- Front bumper of a 13 kg robotic mower that meets walls at 0.5 m/s. It yields 12 mm, then stops dead; allow 300 N at its middle.
- Datum: ground under the drive axle; distances are ahead of the axle.
- Guide pins: at x = ±106, height 76. 8 mm thick, each ends in a shoulder at 152 and an M6 end 11 mm long.
- Fixed guide tubes, 15 mm across, end at 140. They let the pins tilt, so a knock at one end drives in that end alone. Springs of 19 mm outside diameter stand on four wings round each tube's end, 28 mm long at rest.
- Magnets, 8 x 3 mm, at x = ±87.5, height 76, facing back at 131. A fixed sensor beside each reaches out to x = ±80.5.
- Wheels: radius 120 at axle height 120, from x = ±168 outward.
- The shell's edge is above: height 94.5 in the middle, 107.5 beyond x = ±135.
- A soft strip, 23 mm high at height 74, plugs into the front.
- Sun, rain, cold.

It is one ASA moulding, coloured through, so scuffs don't show a second colour.

The section is a channel, open to the rear, with 3 mm walls and about 27 mm deep in the middle. With 300 N between pins 212 mm apart, the moment is 15.9 N m and the rear edges see about 16 MPa.

At each pin a 13.6 mm boss holds a brass M6 insert. Its end face lies at 152, so after 12 mm it lands squarely on the guide tube, and the stop needs no extra part. The boss also centres the spring, which stands on crossed ribs at 168. Beside it a hollow post carries the magnet.

The ends are cut back to follow the wheels and still clear them by about 6 mm at full travel. Struck at one end, the bumper swings: that pin goes in 12 mm, the other stays, and the end goes in 12 x 311 / 212 = 17.6 mm, which leaves only about 1 mm. The top edge steps up outside x = 125 to follow the shell. Eight 5 mm holes take the strip's pegs.

The model, in build123d:

```python
"""Bumper. y is the height above the ground; z runs forward from a plane 90 ahead of the drive axle."""

import functools
import math
from build123d import *

SKIN_FLOOR = 30  # the bodies stand on this level, and are trimmed above it
BUMPER_BACK = -90  # z = 0 lies 90 ahead of the drive axle; the minus sign counts toward the mower's front
BUMPER = (
    ((0, 54, 30), (0, 56, 90), (0, 62, 96), (0, 86, 96), (0, 91, 86), (0, 92.5, 76), (0, 94, 30)),
    ((72, 54, 30), (72, 56, 90), (72, 62, 96), (72, 86, 96), (72, 91, 86), (72, 92.5, 76), (72, 94, 30)),
    ((125, 54, 30), (125, 56, 87), (125, 62, 93), (125, 86, 93), (125, 91, 83), (125, 92.5, 73), (125, 94, 30)),
    ((136, 54, 30), (136, 56, 85), (136, 62, 91), (136, 86, 91), (136, 95, 77), (136, 105, 73), (136, 106.5, 30)),
    ((172, 54, 30), (172, 56, 74), (172, 62, 80), (172, 86, 80), (172, 95, 67), (172, 105, 63), (172, 106.5, 30)),
    ((203, 54, 30), (203, 56, 52), (204, 62, 57), (204, 86, 57), (203, 95, 52), (202, 105, 50), (202, 106.5, 30)),
    ((208, 54, 30), (209, 57, 30), (210, 62, 30), (210, 86, 30), (209, 95, 30), (208, 103, 30), (207, 106.5, 30)),
)
BUMPER_ROW_BLENDS = (None, 3, 3, None, 4)
BUMPER_COLUMN_BLENDS = (4, 3, 3, 3, 3)
WALL = 3
DRAFT, CORE_DRAFT = 1, 0.6
LEAD_IN, PRESS, GLUE_GAP = 0.4, 0.08, 0.25  # chamfer at the mouth of a seat; by how much a seat is tight, or loose
FAR = 500  # reach of a cut that goes through everything
BUMPER_EDGE = ((0, 69), (120, 66), (170, 55), (194, 42), (199, 31), (FAR, 31))  # its rear edge, (x, forward)
BUMPER_END = ((58, 35), (100, 48))  # its ends follow the wheels, and clear them at full swing, (height, forward)
STRIP_Y = 74
STRIP_PEGS = ((25, 93), (75, 92.5), (140, 86.5), (178, 71.5))
PEG_D = 5
BUMPER_PIN = (106, 76)
BUMPER_TRAVEL = 12
GUIDE_TUBE = (15, 27)
PIN_L = GUIDE_TUBE[1] + BUMPER_TRAVEL
BUMPER_RIBS, BUMPER_BOSS = ((0, 77), (42, 77), (158, 64)), 13.6  # (x, forward)
BUMPER_SPRING = (19, 2, 28)
CARRIER_BACK = 113  # the guide tubes' rear end, ahead of the axle
BUMPER_MAGNET, BUMPER_MAGNET_Z = (87.5, 76), 41  # a magnet at each end stands beside its sensor, and leaves it when the bumper gives
MAGNET_D, MAGNET_H = 8, 3
BUMPER_INSERT = (6, 8, 12.7)


def blended(points, blends):
    """The control points of a chain of quadratic arcs that follows the points and rounds their corners."""
    chain = [points[0]]
    for k, blend in enumerate((*blends, 0), 1):
        here = points[k]
        before, after = (here + (p - here) * (0.5 if blend is None else min(blend / (p - here).length, 0.4) if blend else 0)
                         for p in (points[k - 1], points[min(k + 1, len(points) - 1)]))
        if blend is not None or k == 1 or blends[k - 2] is not None:
            chain += [(chain[-1] + before) / 2, before]
        if blend != 0:
            chain += [here, after]
    return chain


def sunk(net, depth):
    """The net moved inward by depth; points on the middle plane and on the floor stay on them."""
    net = [[Vector(p) for p in row] for row in net]
    last_row, last_column = len(net) - 1, len(net[0]) - 1
    cells = {(i, j): (net[i + 1][j + 1] - net[i][j]).cross(net[i][j + 1] - net[i + 1][j]).normalized() for i in range(last_row) for j in range(last_column)}
    inward = -math.copysign(1, sum(n.Z for n in cells.values()))
    inner = []
    for i, row in enumerate(net):
        inner.append([])
        for j, p in enumerate(row):
            normals = [cells[key] * inward for key in ((i - 1, j - 1), (i - 1, j), (i, j - 1), (i, j)) if key in cells]
            step = Vector()
            for _ in range(12):
                step += sum((n * (depth - step.dot(n)) for n in normals), Vector()) / len(normals)
                step = Vector(step.X * (p.X > 0), step.Y, step.Z * (p.Z > SKIN_FLOOR))
            inner[-1].append(p + step)
    return inner


def sculpted(net, row_blends, column_blends, depth=0.0):
    """The half body under a net, depth inside it, closed on the middle plane and on the floor."""
    rows = [blended(row, column_blends) for row in sunk(net, depth)]
    columns = [blended(column, row_blends) for column in zip(*rows)]
    faces = [Face.make_bezier_surface([column[i:i + 3] for column in columns[j:j + 3]]) for j in range(0, len(columns) - 1, 2) for i in range(0, len(columns[0]) - 1, 2)]
    sides = (columns[0], columns[-1], [column[0] for column in columns], [column[-1] for column in columns])
    border = [side[k:k + 3] for side in sides for k in range(0, len(side) - 1, 2)]
    middle = [arc for arc in border if all(abs(p.X) < 1e-6 for p in arc)]
    floor = [arc for arc in border if all(abs(p.Z - SKIN_FLOOR) < 1e-6 for p in arc)]
    ends = sorted((p for arc in floor for p in arc if abs(p.X) < 1e-6), key=lambda p: p.Y)
    for arcs in (middle, floor):
        faces.append(Face(Wire([Edge.make_line(ends[0], ends[-1]), *(Edge.make_bezier(*arc) for arc in arcs)])))
    return Solid(Shell(faces))


@functools.cache
def bumper_body(depth):
    return sculpted(BUMPER, BUMPER_ROW_BLENDS, BUMPER_COLUMN_BLENDS, depth)


SECTION_Y = Plane.XZ


def lean(height, draft=DRAFT):
    return abs(height) * math.tan(math.radians(draft))


def oblong(size, radius, at=(0, 0)):
    return [(at[0] + a * size[0] / 2, at[1] + b * size[1] / 2, radius) for a, b in ((1, -1), (1, 1), (-1, 1), (-1, -1))]


def outline(corners, inset=0.0, z=0.0):
    """A flat face with the corners (x, y, radius), moved in by inset."""
    points = [Vector(x, y, z) for x, y, _ in corners]
    hand = math.copysign(1, sum(a.cross(b).Z for a, b in zip(points, points[1:] + points[:1])))
    bends = []
    for k, (point, (_, _, radius)) in enumerate(zip(points, corners)):
        come, go = (point - points[k - 1]).normalized(), (points[(k + 1) % len(points)] - point).normalized()
        n1, n2 = (Vector(-way.Y, way.X) * hand for way in (come, go))
        mitre, convex = (n1 + n2) / (1 + n1.dot(n2)), math.copysign(1, come.cross(go).Z * hand)
        radius = max(radius - convex * inset, 0.5) * convex if radius else 0
        centre = point + mitre * (inset + radius)
        bends.append([centre - n * radius for n in (n1, mitre.normalized(), n2)])
    edges = []
    for before, bend in zip(bends[-1:] + bends, bends):
        edges.append(Edge.make_line(before[2], bend[0]))
        if (bend[2] - bend[0]).length > 1e-6:
            edges.append(Edge.make_three_point_arc(*bend))
    return Face(Wire(edges))


def drafted(corners, *levels):
    """A solid with that outline through the levels (z, inset)."""
    return Solid.make_loft([outline(corners, inset, z).outer_wire() for z, inset in levels], ruled=True)


def prism(corners, start, end, plane=Plane.XY, inset=0.0):
    return Solid.extrude(plane * outline(corners, inset, start), plane.z_dir * (end - start))


def sharp(points):
    return [(a, b, 0) for a, b in points]


def posts(points, d, start, end, draft=DRAFT, mode=Mode.ADD):
    """Round posts that are d across at start and widen by the draft toward end; a point with a third number starts that much higher."""
    solids = []
    for x, y, *rise in points:
        foot = Plane((x, y, start + sum(rise)), z_dir=(0, 0, end - start))
        solids.append(Solid.make_cone(d / 2, d / 2 + lean(end - start, draft), abs(end - start), foot) if draft else Solid.make_cylinder(d / 2, abs(end - start), foot))
    add(solids, mode=mode)


def holes(points, d, start, end):
    posts(points, d, start, end, 0, Mode.SUBTRACT)


def seats(points, d, mouth, floor):
    """Straight seats, each with a lead-in."""
    holes(points, d, mouth, floor)
    posts(points, d + 2 * LEAD_IN, mouth, mouth + math.copysign(LEAD_IN, floor - mouth), -45, Mode.SUBTRACT)


def magnet_posts(points, tip, root):
    """Hollow posts with a magnet's seat in their tip."""
    way = math.copysign(1, root - tip)
    posts(points, MAGNET_D + 3.4, tip, root + way, CORE_DRAFT)
    posts(points, MAGNET_D - 0.8, tip, root, -CORE_DRAFT, Mode.SUBTRACT)
    seats(points, MAGNET_D + GLUE_GAP, tip, tip + way * MAGNET_H)


def moved(points, by):
    return [(x + by[0], y + by[1]) for x, y in points]


def rib(a, b, root, tip, thick=2.0):
    """A drafted rib from a to b."""
    run = Vector(b) - Vector(a)
    corners = sharp([(0, -thick / 2), (run.length, -thick / 2), (run.length, thick / 2), (0, thick / 2)])
    return Plane(Vector(a), x_dir=run, z_dir=(0, 0, 1)).location * drafted(corners, (root, 0), (tip, lean(tip - root, 0.7)))


PROFILE_PLANE = Plane((0, 0, 0), (0, 1, 0), (1, 0, 0))
PIN_SEAT = CARRIER_BACK + PIN_L + BUMPER_BACK  # where the guide pins bear on the bumper
SPRING_SEAT = PIN_SEAT - BUMPER_TRAVEL + BUMPER_SPRING[2]

_, insert_hole, insert_l = BUMPER_INSERT
round_the_posts = prism(oblong((40, 18), 0, ((BUMPER_PIN[0] + BUMPER_MAGNET[0]) / 2, BUMPER_PIN[1])), 0, FAR)  # boss and magnet post stand out behind the rear edge
with BuildPart() as magnet_post:
    magnet_posts([BUMPER_MAGNET], BUMPER_MAGNET_Z, 100)
with BuildPart() as room:
    add(bumper_body(WALL))
    # the boss of a guide pin's insert centres the spring, and its whole end face is the stop; the spring stands on four ribs
    posts([BUMPER_PIN], BUMPER_BOSS, PIN_SEAT, 100, CORE_DRAFT, Mode.SUBTRACT)
    add([rib(*moved(ends, BUMPER_PIN), 100, SPRING_SEAT, 2.6) for ends in (((-10.5, 0), (10.5, 0)), ((0, -BUMPER_PIN[1]), (0, BUMPER_PIN[1])))], mode=Mode.SUBTRACT)
    add([magnet_post.part, *(rib((x, 0), (x, 2 * STRIP_Y), 100, tip, 1.8) for x, tip in BUMPER_RIBS)], mode=Mode.SUBTRACT)
    posts([BUMPER_PIN], insert_hole - PRESS, PIN_SEAT, PIN_SEAT + insert_l, 0)
    posts([BUMPER_PIN], insert_hole - 0.3, PIN_SEAT, 91, -CORE_DRAFT)
with BuildPart() as bumper:
    add(bumper_body(0))
    add(room.part, mode=Mode.SUBTRACT)
    add(prism(sharp([(-1, 0), (-1, BUMPER_EDGE[0][1]), *BUMPER_EDGE[1:], (FAR, 0)]), -FAR, FAR, SECTION_Y) - round_the_posts, mode=Mode.SUBTRACT)
    add(prism(sharp([(0, 0), (0, BUMPER_END[0][1]), *BUMPER_END, (FAR, BUMPER_END[1][1]), (FAR, 0)]), -1, FAR, PROFILE_PLANE), mode=Mode.SUBTRACT)
    holes([(x, STRIP_Y) for x, _ in STRIP_PEGS], PEG_D, 60, 100)
    mirror(about=Plane.YZ)

result = bumper.part
```
